Please design the cap over a finger's knuckle on a powered hand. It keeps skin and cloth out of the joint and takes the knocks. The origin is the knuckle's spindle, x to the fingertip, z to the back.

The block under it is 15.6 mm wide. Two sets of pin ends stick well out of both its sides: the 3 mm spindle, to ±9 mm, and 2 mm pins at x = 5.6, z = 6.6, to ±9.05 mm. The finger's root is 11.6 mm wide, round on top, and sweeps an 18 mm radius above the spindle as it bends from 7 to 97°. It also reaches nearly 13 mm behind the spindle, so it needs a way out at the front and at the back. The next finger is 19 mm away. A technician takes the cap off to reach the pins. 1,200 a year.

At 1,200 a year, and with knocks to take, a moulded PC-ABS hoop suits the job. The wall is 1.05 mm.

It is a round-topped arch, open at front and back, so the finger can bend out of it. The inside of the crown is at least 18.4 mm above the spindle, which clears the 18 mm sweep. Outside it is about 18.1 mm wide at the lower edge, leaving 0.9 mm to the next cap.

No screws are needed. The legs spring apart over the ends of the spindle and of the two small pins, which drop into holes of 3.2 and 2.2 mm. Holes of the pins' own 3 and 2 mm would have no play and would jam on them, as no jig places four holes that truly. Two points on each side keep the cap from turning, but for about 1.3° of play either way. The cap can also sink 0.1 mm on the spindle, which leaves 18.3 mm under the crown, still clear of the sweep.

The pins stand right through the wall, so the cap does not pull straight off: each leg must first be sprung out 1.2 mm at the small pin, and more at its lower edge. On the hand only 0.9 mm is free to the next cap, so the finger must be taken off the palm before its cap goes on or comes off.

The legs have 0.6° of draft, and both ends lean 3° so the mould halves can shut on each other. The holes lie across the mould's opening, so they are drilled in a jig afterwards.

The model, in CadQuery:

```python
"""Knuckle cover."""

import math
import cadquery as cq

SPINDLE_D = 3
TENDON_PIN_AT = (5.6, 6.6)
TENDON_PIN_D = 2
CAP_HALF, CAP_WALL, CAP_DRAFT = 9, 1.05, 0.6
CAP_PLAY = 0.2  # the holes are this much wider than the pins, which drop into them
CAP_CROWN = [(-9, 20), (12, 19.6)]
CAP_SIDE = [(-7.5, -4.4, 1), (0, -4.2, 3), (6.5, 1.2, 4), (10.4, 3.3, 1.5), (11.4, 22), (-8.9, 22)]  # both ends lean 3 degrees, for the mould's shut-offs


def outline(corners):
    """A prism across Y whose corners are rounded where they name a radius."""
    prism = cq.Workplane("XZ").polyline([c[:2] for c in corners]).close().extrude(12, both=True)
    for c in corners:
        if len(c) > 2:
            prism = prism.edges(cq.selectors.NearestToPointSelector((c[0], 0, c[1]))).fillet(c[2])
    return prism


def arch(wall):
    """A round-topped vault with drafted legs, under the knuckle cover's crown."""
    half, low = CAP_HALF - 0.1 - wall, -8
    sections = []
    for x, top in CAP_CROWN:
        spring_line = top - wall - half
        foot = half + (spring_line - low) * math.tan(math.radians(CAP_DRAFT))
        sections.append(
            cq.Workplane("YZ", origin=(x, 0, 0))
            .moveTo(half, spring_line)
            .threePointArc((0, top - wall - 0.1), (-half, spring_line))
            .lineTo(-foot, low)
            .lineTo(foot, low)
            .close()
            .val()
        )
    return cq.Workplane(obj=cq.Solid.makeLoft(sections))


spindle_hole = cq.Workplane("XZ").circle((SPINDLE_D + CAP_PLAY) / 2).extrude(10, both=True)
tendon_pin_hole = cq.Workplane("XZ").moveTo(*TENDON_PIN_AT).circle((TENDON_PIN_D + CAP_PLAY) / 2).extrude(10, both=True)

result = (
    arch(0)
    .intersect(outline(CAP_SIDE))
    .cut(arch(CAP_WALL))
    .cut(spindle_hole)
    .cut(tendon_pin_hole)
)
```
